- Brings one phase of a 400 V supply from an overhead bar down to the main breaker of a distribution board.
- Datum: the M12 hole in the breaker's upper terminal, on the terminal's front face.
- Supply bar: 302 mm behind and 242 mm above. It stands on edge, 40 mm high, and offers an upright front face with an M12 bolt.
- Between them stands an earthed mounting plate, its face 202 mm behind the datum and its top edge 85 mm above it.
- The breaker's case ends 22.5 mm above the datum. The terminal lies in a slot of the case, 62 mm wide and open to the front and the top, whose floor is 23.5 mm below the datum.
- The other two phases run alongside at a pitch of 70 mm.
- Bare 400 V metal keeps at least 10 mm in air.
- Continuous current 722 A, with 40 °C outdoors.
- 200 a year.

Both joints are upright faces, but one lies far behind the other. I bend a copper bar twice, so that it climbs from the breaker, runs back level and climbs again to the supply bar. Then it is drilled and tinned.

The section is 40 x 10 mm: 722/400 = 1.8 A/mm². Beside a bolt hole 26.5 x 10 mm remain, which makes 2.7 A/mm² over a very short length.

The level run has its underside 135 mm above the breaker's hole. It passes 50 mm over the earthed plate and well above the breaker's case.

At a width of 40 mm, 30 mm of air stay between neighbouring phases, three times what is asked.

The holes are 13.5 mm for M12, 20 mm from each end, so each joint has a seat as long as the bar is wide. The lower end stays 3.5 mm above the floor of the breaker's slot, with 11 mm free on each side. Both bends have an inside radius of 10 mm, equal to the thickness.

The model, in CadQuery:

```python
"""Dropper B. The brief's datum lies at x = 0, y = 58, z = 1515; y runs to the rear and z up."""

import cadquery as cq


def row(count, pitch, middle=0):
    """Evenly spaced places about a middle."""
    return [middle + (k - (count - 1) / 2) * pitch for k in range(count)]


CLEAR = {5: 5.5, 6: 6.6, 8: 9, 10: 11, 12: 13.5, 16: 18}
BASE_H = 120
FLOOR_T = 3
FLOOR_Z = BASE_H + FLOOR_T
LV_FRONT = 1020
LV_W = 520
LINK_Z = 1880
LINK_LANE_X = 610
LINK_LANE_PITCH = 90
BAR_W = 40
BAR_T = 10
CAPACITOR_BAY, OUTGOING_BAY, INCOMING_BAY = row(3, LV_W)
MAIN_PAD = (115, 37)
MAIN_SPOT = (INCOMING_BAY, 95, 1400)
DROPPER_Z = 1650
LINK_LANES = row(4, LINK_LANE_PITCH, LINK_LANE_X)


def cranked_bar(width, t, hole, low, level, high):
    """Two upright ends and a level run between them; low and high are the (y, z) of their holes on the rear faces."""
    bottom, top = low[1] - width / 2, high[1] + width / 2
    bar = (
        cq.Workplane("YZ")
        .moveTo(low[0], bottom)
        .lineTo(low[0], level - t)
        .tangentArcPoint((t, t))
        .lineTo(high[0] - 2 * t, level)
        .tangentArcPoint((2 * t, 2 * t))
        .lineTo(high[0], top)
        .lineTo(high[0] - t, top)
        .lineTo(high[0] - t, level + 2 * t)
        .tangentArcPoint((-t, -t))
        .lineTo(low[0] + t, level + t)
        .tangentArcPoint((-2 * t, -2 * t))
        .lineTo(low[0] - t, bottom)
        .close()
        .extrude(width / 2, both=True)
    )
    holes = (
        cq.Workplane("XZ")
        .pushPoints([(0, low[1]), (0, high[1])])
        .circle(hole / 2)
        .extrude(-(high[0] + t))
    )
    return bar.cut(holes)


def main_pad(way):
    return MAIN_SPOT[1] - MAIN_PAD[1], MAIN_SPOT[2] + way * MAIN_PAD[0]


def link_lap(lane):
    """Where a dropper's rear face meets its supply bar."""
    return LV_FRONT - LINK_LANES[lane] - BAR_T / 2, LINK_Z - FLOOR_Z


phase = 1

result = cranked_bar(BAR_W, BAR_T, CLEAR[12], main_pad(1), DROPPER_Z, link_lap(phase + 1))
```
